- Ties post, side rail and width rail together at a bottom corner of a switchgear cabinet, and holds the plinth's screw.
- Datum: the frame's outer lower corner; x along the front, y back, z up, in mm.
- Post: 2 mm sheet round the corner, inner faces at x = 2 and y = 2. Holes of 9 in its side at y 25, z 25 and 75. Above z = 54 it also has a rear flange, its inner face at y = 48.
- Side rail: inward-open channel, 50 high, 2 mm thick, from y = 47. Hole of 9 at y 75, z 25.
- Width rail: the same section from x = 40. Holes of 9 at x 55 and 80, z 25.
- Plinth: M6 screw at x 50, z 56; its spacer presses on the plane y = 2.
- Screws are driven from outside.
- Post and rails stand on the floor and carry the 600 kg themselves; this part keeps the corner square.
- Lifted by the eyes at its top, the cabinet hangs its base from the posts by the four brackets. Taken as half the mass, with three of them bearing: 1000 N each.
- Indoors. 1200 a year; the other two corners take a mirrored version.

Three sections meet here and every screw comes from outside, so the bracket brings its own threads and needs no nuts. It is laser-cut from 4 mm S355, folded once, tapped and zinc plated. In 4 mm an M8 has 3.2 turns and an M6 four.

The two legs are 40 high and stand at z 5 to 45. That leaves 3 mm to each flange of the rails, clear of their inside bends. They run to y = 92 and x = 95, past the last rail screws at 75 and 80. The fold's outer radius of 8 keeps it out of the post's tighter corner. As the cabinet is lifted, 1000 N at the side rail's screw, 50 from the post's, bends the 40 x 4 leg with 47 MPa; S355 yields at 355.

An ear rises beside the post to take its upper screw, and ends at y = 42, before the post's rear flange. A second one rises behind the post's front, 2 mm short of the width rail's end, then turns over the rail as a finger. It clears the rail by 0.5 mm and puts the M6 thread at x = 50, beyond the post's edge.

CAD program (build123d, mm):

```python
"""Base bracket. Ties post, side rail and width rail together; a finger over the width rail takes the plinth's screw"""

from math import radians, sin, tan
from build123d import *

W = 1000
T = 2
THICK = 4
CORNER_THREAD, PLINTH_THREAD = 8, 6
WEB = 50
FLANGE = 40
POST_SCREWS = (25, 75)
SIDE_RAIL_SCREW, WIDTH_RAIL_SCREWS = 75, (55, 80)
CORNER_LEG = 92
PLINTH_SCREWS = [(50, 56), (W - 50, 56)]
CUT = Mode.SUBTRACT


def outline(*corners):
    """A face through corners (u, v) or (u, v, radius)."""
    points, ends, edges = [Vector(c[:2]) for c in corners], [], []
    for k, corner in enumerate(corners):
        here, r = points[k], corner[2] if len(corner) > 2 else 0
        back, on = (points[k - 1] - here).normalized(), (points[(k + 1) % len(points)] - here).normalized()
        half = radians(back.get_angle(on)) / 2
        ends.append((here + back * r / tan(half), here + on * r / tan(half)))
        if r:
            edges.append(Edge.make_three_point_arc(ends[k][0], here + (back + on).normalized() * (r / sin(half) - r), ends[k][1]))
    edges += [Edge.make_line(a[1], b[0]) for a, b in zip(ends, ends[1:] + ends[:1]) if (a[1] - b[0]).length > 1e-5]
    face = Face(Wire.combine(edges, tol=1e-4)[0])
    return face if face.normal_at().Z > 0 else -face


def folded(path, t, side=1, r=None):
    """The section of a strip of thickness t bent along a path; the metal lies to its left (1), its right (-1) or astride it (0)."""
    points, r = [Vector(p) for p in path], r or t
    ways = [(b - a).normalized() for a, b in zip(points, points[1:])]
    left, right = [], []
    for point, before, after in zip(points, ways[:1] + ways, ways + ways[-1:]):
        mitre, turn = Vector(0, 0, 1).cross(before + after) / (1 + before.dot(after)), round(before.cross(after).Z, 6)
        for edge, sign in ((left, 1), (right, -1)):
            at = point + mitre * t * (side + sign) / 2
            edge.append((at.X, at.Y, 0 if not turn else r if turn * sign > 0 else r + t))
    return outline(*right, *left[::-1])


def rect(u0, u1, v0, v1, r=0):
    return outline((u0, v0, r), (u1, v0, r), (u1, v1, r), (u0, v1, r))


def discs(d, points=((0, 0),)):
    return [Pos(u, v) * Face(Wire.make_circle(d / 2)) for u, v in points]


def on_x(x, *faces):
    """Faces drawn in (y, z), on the plane at x, facing +x."""
    return Sketch([Plane.YZ.offset(x) * f for f in faces])


def on_y(y, *faces):
    """Faces drawn in (x, z), on the plane at y, facing +y."""
    return Sketch([Plane((0, y, 0), (1, 0, 0), (0, 1, 0)) * upward(f.mirror(Plane.XZ)) for f in faces])


def on_z(z, *faces):
    """Faces drawn in (x, y), on the plane at z, facing +z."""
    return Sketch([Plane.XY.offset(z) * f for f in faces])


def upward(face):
    return face if face.normal_at().Z > 0 else -face


reach, (x, z) = PLINTH_SCREWS[0][0] + 12, PLINTH_SCREWS[0]
with BuildPart() as bracket:
    extrude(on_z(5, folded([(T, CORNER_LEG), (T, T), (CORNER_LEG + 3, T)], THICK)), WEB - 10)
    fillet([edge for axis in (Axis.X, Axis.Y) for edge in bracket.edges().group_by(axis)[-1] if edge.length < 2 * THICK], 4)
    extrude(on_x(T, rect(14, 42, 40, CORNER_LEG - T, 3)), THICK)
    extrude(on_y(T, outline((14, 40), (FLANGE - T, 40), (FLANGE - T, WEB + 0.5), (reach, WEB + 0.5), (reach, z + 12, 3), (14, z + 12, 3))), THICK)
    extrude(on_x(T, *discs(CORNER_THREAD, [(WEB / 2, v) for v in POST_SCREWS] + [(SIDE_RAIL_SCREW, WEB / 2)])), THICK, mode=CUT)
    extrude(on_y(T, *discs(CORNER_THREAD, [(u, WEB / 2) for u in WIDTH_RAIL_SCREWS]), *discs(PLINTH_THREAD, [(x, z)])), THICK, mode=CUT)

result = bracket.part
```
